Each end of a thin carbon rod needs a bearing for a plastic wheel. The rod carries a 70 g toy quadcopter between two such wheels.

Measured from the rod's end face, outward positive:
- rod, 2 mm across, smooth;
- wheel hub of PP from −1 to 10, bore 4.2 mm, opening to about 4.4 at its inner end, 7.4 mm across outside;
- spinning blades pass 5.6 mm inboard of the wheel's spokes, so the wheel must run square and keep its place along the rod within a few tenths of a millimetre.

Loads: 0.35 N on the wheel, its rim standing 1.4 mm beyond the rod's end; skids of 0.17 N sideways at 77 mm radius; falls from 1 m.

The wheel goes on with a push, and comes off by hand without tools. It turns at about 125 rpm, dry.

Make 200,000 a year.

The wheel's squareness matters most, because blades spin beside it. The journal is 4 mm across and as long as the hub, with a 5.6 mm collar inboard and two barbs outboard. They leave 0.4 mm of end play.

A split along the whole journal would make the snap soft, but the wheel would then tilt as the prongs give. So the slot takes only the outer part, and 6.2 mm next to the collar stays whole. To pass the bore, each barb moves in about 0.5 mm. The prongs are 1.1 mm thick and 5.2 mm long, flat inside and round outside, so their outer skin lies 0.65 mm from the neutral axis. The strain there is 3 x 0.65 x 0.5 / 5.2² = 3.6%, which PA6 stands. The prongs stick out past the hub, so two fingers can pinch them to free the wheel.

The rod is glued into a socket that reaches 7.5 mm inboard of its end. Beyond the rod the journal is cored at 1.4 mm, so that it doesn't sink out of round. One stepped pin in the mould forms both.

The part in build123d (millimetres):

```python
"""Rod end."""

import functools
import math
from build123d import *

DRAFT = 1  # degrees, on moulded walls
SLOPE = math.tan(math.radians(DRAFT))
WALL = 1
BARB_L = 1.7
END_PLAY = 0.2
LARGE_HUB_L = 11
ROD_D, ROD_L, ROD_COLLAR_X, ROD_COLLAR_D, ROD_JOURNAL_D, ROD_BARB = 2, 138, 68, 5.6, 4, 0.5
ROD_SPLIT_W, ROD_SPLIT_L = 1.8, 6  # pinched, the barbs pass the hub; the unsplit half of the journal keeps the wheel square and off the blades
ROD_CORE_D = 1.4
SOCKET_DEPTH = 7.5


def flat(points, plane=Plane.XY):
    """A face with straight sides."""
    return plane * Face(Wire.make_polygon([(u, v, 0) for u, v in points]))


def bar(a, b, wide):
    """A strip with round ends, from a to b."""
    with BuildSketch() as strip:
        with Locations(((a[0] + b[0]) / 2, (a[1] + b[1]) / 2)):
            SlotCenterToCenter(math.dist(a, b), wide, rotation=math.degrees(math.atan2(b[1] - a[1], b[0] - a[0])))
    return strip.sketch


def post(d, root, tip, slope=SLOPE):
    """A drafted boss or core pin, d across at its tip."""
    with BuildPart() as pin:
        revolve(flat([(0, root), (d / 2 + slope * abs(tip - root), root), (d / 2, tip), (0, tip)], Plane.XZ), Axis.Z)
    return pin.part


def journal(d, start, hub, barb):
    """A split journal along x, with a barb at the end of each prong."""
    end, r = start + hub + 2 * END_PLAY, d / 2
    with BuildPart() as pin:
        revolve(flat([(start - 1, 0), (start - 1, r), (end, r), (end, r + barb), (end + 0.4, r + barb), (end + BARB_L, r - 0.3), (end + BARB_L, 0)]), Axis.X)
        with Locations(*[(end + BARB_L / 2, 0, s * (r + 0.3)) for s in (-1, 1)]):  # flats, so that the barbs pass the bore
            Box(BARB_L, d + 2, 2, mode=Mode.SUBTRACT)
    return pin.part


def journal_split(start, hub, long, wide):
    with BuildPart() as slot:
        end = start + hub + 2 * END_PLAY + BARB_L
        extrude(bar((end - long, 0), (end + 1, 0), wide), 4, both=True)
    return slot.part


def rod_socket(inner, mouth):
    """A bore along x in which the rod is glued; it opens toward its mouth."""
    r = ROD_D / 2 + 0.04
    with BuildPart() as bore:
        revolve(flat([(inner, 0), (inner, r), (mouth, r + 0.6 * SLOPE * abs(mouth - inner)), (mouth, 0)]), Axis.X)
    return bore.part


def journal_core():
    """Beyond the rod's end the journal is cored out, up to a wall before its split, so that it doesn't sink."""
    tip = ROD_COLLAR_X + LARGE_HUB_L + END_PLAY + BARB_L
    with BuildPart() as core:
        with Locations(Rot(0, 90, 0)):
            add(post(ROD_CORE_D, ROD_L / 2, tip - ROD_SPLIT_L - ROD_SPLIT_W / 2 - WALL))
    return core.part


@functools.cache
def make_rod_end():
    """The right one, about the rod's middle."""
    shoulder, mouth = ROD_COLLAR_X - END_PLAY, ROD_L / 2 - SOCKET_DEPTH
    with BuildPart() as end:
        revolve(flat([(mouth, 0), (mouth, ROD_D / 2 + 0.7), (shoulder - 1.2, ROD_JOURNAL_D / 2), (shoulder - 1.2, ROD_COLLAR_D / 2), (shoulder, ROD_COLLAR_D / 2), (shoulder, 0)]), Axis.X)
        add(journal(ROD_JOURNAL_D, shoulder, LARGE_HUB_L, ROD_BARB))
        add(journal_split(shoulder, LARGE_HUB_L, ROD_SPLIT_L, ROD_SPLIT_W), mode=Mode.SUBTRACT)
        add([rod_socket(ROD_L / 2, mouth), journal_core()], mode=Mode.SUBTRACT)
    return end.part


result = make_rod_end()
```
